- Window for a drone's status light, seen from the ground by the pilot.
- Sits in an 18.5 mm hole in the flat underside of a hollow boss, 28 mm across, with a plastic wall of 2.5 mm.
- Datum: the outer face of that wall.
- Carries the light's round circuit board, 17 mm across, with its underside 7 mm above the datum and the lamps facing down.
- Put in from below. It must keep rain out, yet come away for a repair.
- Sunlight, rain, no load but its own weight and the board's.
- 50 a year.

Light has to get out and water has to stay out, so this is a clear cup with a flange. The flange is 24 mm across and 3 mm thick. It covers the hole from below by nearly 3 mm all round, which gives a bed for silicone sealant that can be cut for a repair. Its lower edge is rounded by 2 mm.

An 18 mm collar reaches 7 mm up through the hole with 0.25 mm to spare all round. Its rim carries the 17 mm board, and its 14.4 mm bore leaves room for the lamps to shine down through the solid flange. A small chamfer leads it into the hole.

Fifty a year don't pay for a mould, and nylon powder isn't clear. Resin printing needs no mould and has clear resins, but the part comes out cloudy and would yellow in sunlight. So the flange's underside is sanded fine, and the part is sprayed with a clear lacquer that blocks ultraviolet.

The model, in build123d:

```python
"""Light lens."""

from build123d import *

LENS_D = 18
LENS_FLANGE = 24
LENS_DEPTH = 7
ON_FACE = (Align.CENTER, Align.CENTER, Align.MIN)
UNDER_FACE = (Align.CENTER, Align.CENTER, Align.MAX)

with BuildPart() as lens:
    Cylinder(LENS_FLANGE / 2, 3, align=UNDER_FACE)
    fillet(lens.edges().sort_by(Axis.Z)[0], 2)
    Cylinder(LENS_D / 2, LENS_DEPTH, align=ON_FACE)
    chamfer(lens.edges().sort_by(Axis.Z)[-1], 0.4)
    Cylinder(LENS_D / 2 - 1.8, LENS_DEPTH, align=ON_FACE, mode=Mode.SUBTRACT)

result = lens.part
```
